- Job: fixes an electrical plug inside a drone's tubular carbon spar, so that a long stick of battery cells can slide on to it and off again.
- Datum: the plug's mating face, on the spar's axis; depths are measured behind it.
- Spar bore: 25.1 mm.
- Plug: round, 21.5 mm diameter, 13 mm deep. Its leads leave sideways.
- Exit for the leads: an oval opening in the spar's wall, clear size 12 mm along by 10 mm round, centred 8 mm deep.
- Another tube in the spar ends 17 mm deep; stay clear of it.
- Load: the stick weighs up to 1.25 kg and pushes along the spar with about 37 N at 3 g.
- Carbon conducts, so the plug must not touch it.
- 6 a year.

The dock is a cup: 24.7 mm outside, 16 mm long, with a 21.9 mm pocket 13 mm deep. That leaves 0.2 mm for glue all round, both to the spar and to the plug, and a 1.4 mm nylon wall between plug and carbon.

The 3 mm floor behind the plug takes the stick's push, so the plug's own glue doesn't have to. The outer glue area is about 1,100 mm², and 37 N on it is 0.03 MPa.

A 10 × 10 mm window in one side lines up with the spar's opening and lets the leads out. It stops 3 mm short of the mouth, so the rim stays a closed ring. But a plug with its leads on can't get in: the leads are up to 2 mm thick, and the gaps inside the rim and between dock and spar are only 0.2 mm. So glue the plug in bare, glue the dock into the spar, then solder the leads on through the spar's opening and sleeve each joint against the carbon.

The rear edge has a 0.5 mm chamfer. At 16 mm it stays 1 mm clear of the tube behind. Six a year suit printing in nylon powder, which also insulates.

The part in FreeCAD (millimetres):

```python
"""Battery dock. Holds the plug that a stick slides on to; the plug's leads leave through the window in its side."""

import FreeCAD as App
import Part
from FreeCAD import Vector

SPAR_D = 26.2
SPAR_BORE = 25.1
LEAD_SLOT, GROMMET_T = (14, 12), 1  # battery leads leave the spar here
GLUE = 0.2  # play across a bonded seat in a cut or drilled hole; printed seats have it on each side
JOINER_CHAMFER = 0.5
STICK_PLUG_D = 21.5
STICK_PLUG_L = 13
DOCK_L = 16


def disc(d, x0, x1):
    return Part.makeCylinder(d / 2, x1 - x0, Vector(x0, 0, 0), Vector(1, 0, 0))


piece = disc(SPAR_BORE - 2 * GLUE, -DOCK_L, 0)
piece = piece.makeChamfer(JOINER_CHAMFER, [e for e in piece.Edges if e.CenterOfMass.x < -DOCK_L + 0.01])
piece = piece.cut(disc(STICK_PLUG_D + 2 * GLUE, -STICK_PLUG_L, 0))

window_l = 2 * STICK_PLUG_L - DOCK_L
window_w = LEAD_SLOT[1] - 2 * GROMMET_T
window = Part.makeBox(window_l, SPAR_D, window_w, Vector(-DOCK_L / 2 - window_l / 2, 0, -window_w / 2))
piece = piece.cut(window).removeSplitter()

result = piece
Part.show(result)
```
